Dust leaves a robot vacuum through a vertical pipe in its docking station. This elbow turns the air by 90° at each end of that pipe, so a station needs two and we need 200,000 a year.

Datum: the crossing of the two axes. The pipe, 36 mm outside and 32 inside, ends 15 mm from the datum; that joint never has to open. At right angles, at the lower end, the elbow passes a 28.2 mm hole in a 3 mm wall whose near face is 25 mm away. A rubber boot with a 26.6 mm bore is stretched over what sticks out beyond. At the upper end the same spout carries a dust bag's collar, 27.4 mm in bore. The spout should end 36 mm from the datum. The air carries hair, crumbs and grit under suction.

Two straight cores meeting at a right angle are far simpler to mould than a swept bend, whose core would have to swing out. I accept the sharper turn and its pressure loss. ABS glues well and is stiff enough for suction.

The upright branch is 31.9 mm across where the pipe ends, and tapers upward for 12 mm inside it: a guided glue joint that leaves the pipe's bore as the outer part. Its own bore is 27 to 28 mm across and closes with a 2 mm floor, 14 mm past the spout's axis.

The spout is 28 mm outside at its tip and 24.4 mm inside, so its wall is 1.8 mm. With 36 mm of length it stands 8 mm proud of the wall, enough for the boot to grip. The same shape turned over serves the bag, so one mould makes both elbows.

The part in CadQuery (millimetres):

```python
"""Duct elbow."""

import math
import cadquery as cq

DRAFT = 1
SLIGHT = 0.6  # draft on ribs and deep walls


def climb(run, angle):
    return run * math.tan(math.radians(angle))


def lean(height, draft=DRAFT):
    return climb(abs(height), draft)


RISER_Y = 234
ELBOW_D = 31.9
SPOUT_D = 28
SPOUT_END = 198

ELBOW_RISE, ELBOW_SEAT = 27, 15
SPOUT_L = RISER_Y - SPOUT_END


def spout_bore(reach=SPOUT_L):
    mouth = SPOUT_D / 2 - 1.8 + lean(reach - SPOUT_L, SLIGHT)
    return cq.Solid.makeCone(
        mouth, mouth - lean(reach, SLIGHT), reach, cq.Vector(0, -reach, 0), cq.Vector(0, 1, 0)
    )


def riser_bore(mouth=ELBOW_RISE, floor=-14):
    r = (ELBOW_D - 5.2) / 2
    return cq.Solid.makeCone(r, r + lean(mouth - floor), mouth - floor, cq.Vector(0, 0, floor), cq.Vector(0, 0, 1))


elbow_r = ELBOW_D / 2 + lean(ELBOW_SEAT)

elbow = (
    cq.Workplane("XZ")
    .polyline([
        (0, -16),
        (elbow_r - lean(-16), -16),
        (elbow_r, 0),
        (elbow_r - lean(ELBOW_RISE), ELBOW_RISE),
        (0, ELBOW_RISE),
    ])
    .close()
    .revolve(360, (0, 0), (0, 1))
)
elbow = elbow.union(cq.Workplane("XZ").circle(SPOUT_D / 2).extrude(SPOUT_L))
elbow = elbow.cut(cq.Workplane(obj=riser_bore()))
elbow = elbow.cut(cq.Workplane(obj=spout_bore()))

result = elbow
```
